Please design the cross-member that carries a robot's floor track. Measure y from the track's centreline. Two steel box beams, 200 mm wide, cross it at y = ±410 to ±610 with their undersides 50 mm above the floor, and are joined to it for good. Six members carry a track; on the two end ones an 80 × 80 × 6 mm tube, welded in between the beams, lies along the member's top from -410 to 410. Bonded M16 floor anchors stand at y = ±865, with 30 mm washers. Steel pads 8 mm thick lie on the floor from ±800 to ±890, and more can be put wherever you need support. Once the track is level, shims fill the gap between pad and member under each anchor. Side covers come down to the member's top at ±802, and levelling must be possible with them on. A cable trough is held by one M5 screw at y = -624. The worst load is 11 kN down on one beam, and the rails above must stay level. Nothing may reach past ±950. The floor is uneven. We need 360 a year.

The member must level the track and then not sag. Flat bar of S235, 70 × 40 mm, is sawn to 1,780 mm; it welds to the beams and leaves 10 mm over the floor for pad and adjustment.

M24 jack screws run in threads through the full 40 mm. The outer ones sit at ±826, between the cover at 802 and the anchor washer's edge at 850. On those alone, 11 kN at y = 510 would bend the bar by about 5 mm. Second threads at ±330, inside the beams, shorten the span to 496 mm: the sag falls to 0.3 mm, and the stress is 1.26 kNm / 18,700 mm³ = 68 MPa. That holds for the four inner members. On the two end ones the tube covers these threads. It stops at the beams, and from there to the jacks the bar has no tube to help it: the same load makes it sag by 0.9 mm if the beams are taken as rigid, and by about 2.5 mm if they add no stiffness. That doesn't keep the rails level. So each end member must also get a pad under each beam, at ±510, with shims slid in from the track's end to fill the gap once the track is level; the load then goes straight down into the floor.

Anchor holes are 18 mm at ±865, which leaves 16 mm to the bar's end. The anchors pull 39 mm outside the outer jacks, so their nuts are tightened only with the shims in; over an open gap they would bend the bar. The trough's M5 thread is blind, 12 mm deep. All holes lie on one line, so a single jig drills every piece.

The model, in OpenSCAD:

```openscad
// Sleeper.

$fn = 96;

TAP_DRILL_5 = 4.2;
PITCH_5 = 0.8;
SLEEPER_W = 70;
SLEEPER_H = 40;
SLEEPER_L = 1780;
JACK_Y = 826;
ANCHOR_Y = 865;
ANCHOR_D = 18;
INNER_JACK_Y = 330;  // a second jack beside each beam keeps the four inner sleepers from sagging
JACK_D = 24;
TROUGH_SCREW_Y = -624;
TROUGH_SCREW_D = 5;
TROUGH_SCREW_DEPTH = 12;
eps = 0.01;

// A hole down from the top face.
module sink(y, d, depth) {
    translate([0, y, SLEEPER_H - depth])
        cylinder(d = d, h = depth + eps);
}

module through_hole(y, d) {
    sink(y, d, SLEEPER_H + eps);
}

module sleeper() {
    difference() {
        translate([-SLEEPER_W / 2, -SLEEPER_L / 2, 0])
            cube([SLEEPER_W, SLEEPER_L, SLEEPER_H]);

        for (side = [-1, 1]) {
            for (y = [INNER_JACK_Y, JACK_Y])
                through_hole(side * y, JACK_D);
            through_hole(side * ANCHOR_Y, ANCHOR_D);  // M16 floor anchors
        }

        // A blind thread is drilled three pitches deeper.
        sink(TROUGH_SCREW_Y, TROUGH_SCREW_D, TROUGH_SCREW_DEPTH);
        sink(TROUGH_SCREW_Y, TAP_DRILL_5, TROUGH_SCREW_DEPTH + 3 * PITCH_5);
    }
}

sleeper();
```
